A toy quadcopter's propeller hangs on a gear hub, and this shaft carries both in two sintered bushes of 2 mm bore, at up to 5,100 rpm with 0.55 N of lift and about 5 mN·m. Taking the lower bush's bottom face as zero, the bushes reach up to 15.5 mm and the plastic hub, 4.4 mm across, is pressed on above them with 0.3 mm of end float; a screw in the hub needs everything above 28 mm. The shaft is dropped in from above through a 4.1 mm hole, before the bushes are slid over it, into a pocket beneath them, 3.2 mm across and 1.65 mm deep. 400,000 a year, for a cheap product.

Lift pulls upward, so something below the lower bush must hold the shaft in. A head formed on the pin itself does it without a clip, groove or second part. At 2.9 mm across it passes the hole and fits the pocket, and 0.55 N on its ring of about 2.8 mm² is only 0.2 MPa.

Cold heading from bright-drawn 304 stainless wire suits 400,000 a year: no chips and no grinding. The journal is sized to 1.97 mm, leaving 0.03 mm in the bushes.

The upper 5 mm is knurled to grip the hub. Since the bushes have to slide over this end, it is thinner than the journal, at 1.7 mm. The hub also grips the top of the plain journal below the knurl, which keeps it straight. The shaft ends 27 mm above the datum, short of the screw, and a small chamfer starts the press fit.

The model, in build123d:

```python
"""Rotor shaft. A headed pin: the head carries the lift into the lower bush, and the knurled end holds the gear. The lower bush's bottom face, the brief's zero, lies at z = 21 here."""

from build123d import *

LEAD_IN = 0.3
LOW_BUSH = 21
END_FLOAT = 0.3  # the gear is pressed on against a feeler of this thickness
SHAFT_D, SHAFT_HEAD_D, SHAFT_HEAD_H, SHAFT_TOP = 1.97, 2.9, 0.9, 48
KNURL_D, KNURL_L = 1.7, 5  # the knurled end is thinner than the journal, so that the bushes pass over it
SHAFT_SEAT = LOW_BUSH - END_FLOAT / 2

# the knurl is drawn smooth
head, journal, knurl, neck, bottom = SHAFT_HEAD_D / 2, SHAFT_D / 2, KNURL_D / 2, SHAFT_TOP - KNURL_L, SHAFT_SEAT - SHAFT_HEAD_H
with BuildPart() as shaft:
    with BuildSketch(Plane.XZ):
        Polygon((0, bottom), (head - 0.2, bottom), (head, bottom + 0.2), (head, SHAFT_SEAT), (journal, SHAFT_SEAT), (journal, neck - 0.4), (knurl, neck),
                (knurl, SHAFT_TOP - LEAD_IN), (knurl - 0.15, SHAFT_TOP), (0, SHAFT_TOP), align=None)
    revolve(axis=Axis.Z)

result = shaft.part
```
